A drive unit of about 65 kg slides on two profile rails. Each rail needs a raised, straight support on the plate below.

- Rail: 640 mm long, 20 mm wide, with eleven M5 holes at 60 mm pitch, symmetrical about the middle. It is screwed from above into matching threads in the plate.
- Rail underside: 25 mm above the plate's top surface.
- Carriages are 44 mm wide and reach down to 4.6 mm above the rail's underside.
- The plate has a seat 648 x 42 mm, milled 2 mm deep. One long wall is the reference; the rail's axis must lie 20 mm from it, parallel.
- Dust and oil mist; no paint on the seating faces.
- Four a year.

Straightness is the real job. The weight is only about 320 N per rail, and the bar lies on the plate along its whole length. I start from bright flat bar in C45, 40 mm wide, and mill the rail's seat and a shoulder along it. The bar is stress-relieved before milling, since drawn bar bows when only one face is cut.

The bar is pushed against the seat's reference wall, and the rail against the shoulder. The shoulder is 10 mm wide, which puts the axis of the 20 mm rail exactly 20 mm from the wall, with no measuring at assembly. It stands 3 mm high, so the carriages pass 1.6 mm above it.

The overall height under the rail is 27 mm: 2 in the plate's seat and 25 above. Eleven 5.5 mm holes go straight through, so one row of screws holds rail, bar and plate together. Nickel plating keeps rust off without building up as paint would.

CAD program (CadQuery, mm):

```python
"""Feed bed."""

import cadquery as cq

CLEAR = {4: 4.5, 5: 5.5, 6: 6.6, 8: 9, 10: 11, 16: 17}
POCKET = 2
RAIL_W = 20
RAIL_PITCH = 60
BED_W = 40
BED_LIP = 3
FEED_BED_H = 25
FEED_RAIL_L = 640


def rail_holes(length):
    count = int((length - 30) // RAIL_PITCH) + 1
    return [(k - (count - 1) / 2) * RAIL_PITCH for k in range(count)]


length = FEED_RAIL_L
height = FEED_BED_H

lip = (
    cq.Workplane("XY", origin=(0, RAIL_W / 2, height))
    .box(length, (BED_W - RAIL_W) / 2, BED_LIP, centered=(True, False, False))
)

result = (
    cq.Workplane("XY", origin=(0, 0, -POCKET))
    .box(length, BED_W, height + POCKET, centered=(True, True, False))
    .faces(">Z")
    .workplane(origin=(0, 0, height))
    .pushPoints([(x, 0) for x in rail_holes(length)])
    .hole(CLEAR[5])
    .union(lip)
)
```
